A light robot car steers by skidding, so its tyres must grip smooth classroom floors and yet slide sideways without catching. The finished wheel is 67 in diameter and carries 1.6 N, or 3.2 N when the car stands on two wheels. The tyre goes by hand onto a rigid rim with two seats of 47.6 diameter, a well of 45.2 between them, and flanges of 51 whose inner faces are 11.7 and outer faces 13 from the middle plane. The chassis's edge is 15 from that plane. Left and right wheels use the same tyre, with the tread pointing forward on both; that makes 8,000 a year.

Natural rubber grips smooth floors and stretches enough to fit without glue. The beads have a bore of 46: they stretch 11 % to pass the 51 flange, then sit 0.8 tight on the radius. Each is 2.3 wide and bears against its flange.

The tyre is hollow, with 1.8 of rubber under the tread, which saves material and lets it give a little. The tread's middle is part of a sphere of 33.5 radius, so 8.7 from the centre it has dropped by 1.1 and its shoulders don't catch when the wheel slides.

Twenty-five rows of blocks stand 0.8 high, chevrons inside and plain blocks at the shoulders. A seam ridge 0.4 wide runs round the central groove, 0.6 below the blocks, clear of the floor. Both sides are alike, so the tyre is turned round for the other side of the car. At 25.8 wide it stays inside the rim's 26.

CAD program (build123d, mm):

```python
"""Tyre."""

from build123d import *

WHEEL_D = 67
RIM_R = 25.5
RIM_HALF = 13
FLANGE_Z = 11.7
SEAT_R = 23.8
TREAD_COUNT, TREAD_DEPTH, TYRE_WALL, BEAD_STRETCH, CROWN_ANGLE = 25, 0.8, 1.8, 0.8, 15
BLOCK_L, CHEVRON, INNER_ROW, OUTER_ROW, SEAM_W, SEAM_H = 5.3, 2.4, (1, 6), (8, 11.6), 0.4, 0.2
CUT = Mode.SUBTRACT


def disc(d, z, at=(0, 0), mode=Mode.ADD):
    """An upright cylinder between two heights."""
    with Locations((*at, sum(z) / 2)):
        Cylinder(d / 2, abs(z[1] - z[0]), mode=mode)


def tyre_ring(crown, wall, foot):
    """A full ring with a spherical crown of that radius; then (r, z) where the shoulder ends, and down to the bead."""
    with BuildPart() as ring:
        with BuildSketch(Plane.XZ):
            with BuildLine():
                tread = CenterArc((0, 0), crown, -CROWN_ANGLE, 2 * CROWN_ANGLE)
                for way in (1, -1):
                    side = [(r, way * z) for r, z in (wall, *foot)]
                    TangentArc(tread @ (way > 0), side[0], tangent=(tread % (way > 0)) * way)
                    Polyline(*side)
                Line(foot[-1], (foot[-1][0], -foot[-1][1]))
            make_face()
        revolve()
    return ring.part


r, bead, half = WHEEL_D / 2, SEAT_R - BEAD_STRETCH, RIM_HALF - 0.1
base, inner = r - TREAD_DEPTH, r - TREAD_DEPTH - TYRE_WALL
with BuildPart() as blocks:  # one pitch of the tread: a chevron between two shoulder blocks
    with BuildSketch(Plane.YZ.offset(RIM_R + 3)):
        ahead, behind = (BLOCK_L + CHEVRON) / 2, (BLOCK_L - CHEVRON) / 2
        Polygon((-ahead, INNER_ROW[0]), (behind, INNER_ROW[0]), (ahead, INNER_ROW[1]), (-behind, INNER_ROW[1]), align=None)
        with Locations((CHEVRON / 2, OUTER_ROW[0])):
            Rectangle(BLOCK_L, OUTER_ROW[1] - OUTER_ROW[0], align=(Align.CENTER, Align.MIN))
        mirror(about=Plane.XZ)
    extrude(amount=r - RIM_R)
    add(tyre_ring(r, (r - 4.6, half), [(bead, half)]), mode=Mode.INTERSECT)
with BuildPart() as tyre:
    add(tyre_ring(base, (base - 4.6, half), [(RIM_R + 0.2, half - 0.3), (RIM_R + 0.1, FLANGE_Z), (bead, FLANGE_Z)]))
    with PolarLocations(0, TREAD_COUNT):
        add(blocks.part)
    disc(2 * (base + SEAM_H), (-SEAM_W / 2, SEAM_W / 2))  # the seam round its crown
    disc(2 * bead, (-SEAM_W, SEAM_W), mode=CUT)
    hollow = [(RIM_R + 1, half - TYRE_WALL - 0.3), (bead + 1.2, FLANGE_Z - 2.3), (bead - 1, FLANGE_Z - 2.3)]
    add(tyre_ring(inner, (inner - 3, half - TYRE_WALL), hollow), mode=CUT)

result = tyre.part
```
